Closes the underside of a robot arm's base, below its wiring.

- Base opening: 190 mm across, in a flat face.
- Eight M4 threads, 8 mm deep, on a 206 mm circle in that face.
- A foam ring between 190 and 222 mm seals the joint. A 9 mm washer round each screw, in a 9.4 mm hole in the foam, holds it at a 0.8 mm gap, where it pushes back with 0.1 MPa. The gap may open by 0.1 mm at most between screws.
- The pedestal's top lies 10 mm below the base's face. The arm's feet begin 122 mm from the centre.
- Nothing rests on the part. Dusty room, IP65.
- Yearly need: 40.

Height is short: 10 mm has to hold the 0.8 mm gap, the plate and a 4 mm screw head. At 3 mm the stack is 7.8 mm and 2.2 mm stays free.

Stiffness sets the lower limit. The foam pushes with about 980 N round the circle, 1.5 N/mm. Taken as a strip 16 mm wide between screws 81 mm apart, a 3 mm rim bows 0.07 mm. At 2 mm the same sum gives 0.23 mm, over the limit.

The plate is a plain disc of 6061-T6, 222 mm across like the seal and 11 mm clear of the feet. Eight 4.5 mm holes match the threads. It is laser-cut and powder coated, with no bend and no machining.

The part in build123d (millimetres):

```python
"""Bottom plate. z = 0 is its upper face, 0.8 mm below the base's face; z points down, away from the base."""

import math
from typing import NamedTuple
from build123d import *

PITCH = {3: 0.5, 4: 0.7, 5: 0.8, 6: 1, 8: 1.25, 10: 1.5, 12: 1.75, 16: 2}
CLEAR = {3: 3.4, 4: 4.5, 5: 5.5, 6: 6.6, 8: 9, 10: 11, 12: 13.5, 16: 17.5}
FOOT_SCREW = 12
FOOT_CIRCLE = 280
FOOT_SEAT = 36
FOOT_DOWEL = 8
FOOT_DOWEL_SIDE = 20
BOTTOM_PLATE = (222, 3, 206, 8)  # diameter, thickness, screw circle, screws


class Holes(NamedTuple):
    """Equal holes into the face `on`. kind: through, blind, tap, tap through, ream, blind ream or ream through. sink: a counterbore's diameter and depth."""
    on: Plane
    at: list
    d: float
    depth: float
    kind: str = "through"
    sink: tuple = None
    fine: float = None  # a fine thread's pitch

    pitch = property(lambda h: h.fine or PITCH[h.d])


def polar(r, degrees):
    return r * math.cos(math.radians(degrees)), r * math.sin(math.radians(degrees))


def circle_of(count, d, first=None):
    return [polar(d / 2, (180 / count if first is None else first) + 360 * k / count) for k in range(count)]


def level(z, up=1):
    return Plane((0, 0, z), x_dir=(1, 0, 0), z_dir=(0, 0, up))


FOOT_HOLES = circle_of(3, FOOT_CIRCLE, 0)
FOOT_DOWELS = [(x + u, y + v) for (x, y), (u, v) in zip(FOOT_HOLES[1:], (polar(FOOT_DOWEL_SIDE, 210), polar(FOOT_DOWEL_SIDE, 150)))]
BASE_UNDER = [Holes(level(0, -1), circle_of(BOTTOM_PLATE[3], BOTTOM_PLATE[2]), 4, 8, "tap"), Holes(level(0, -1), FOOT_DOWELS[:1], FOOT_DOWEL, 14, "ream"), Holes(level(0, -1), FOOT_HOLES, CLEAR[FOOT_SCREW], FOOT_SEAT + 1)]

with BuildPart() as plate:
    with BuildSketch():
        Circle(BOTTOM_PLATE[0] / 2)
        with Locations(*BASE_UNDER[0].at):
            Circle(CLEAR[4] / 2, mode=Mode.SUBTRACT)
    extrude(amount=BOTTOM_PLATE[1])

result = plate.part
```
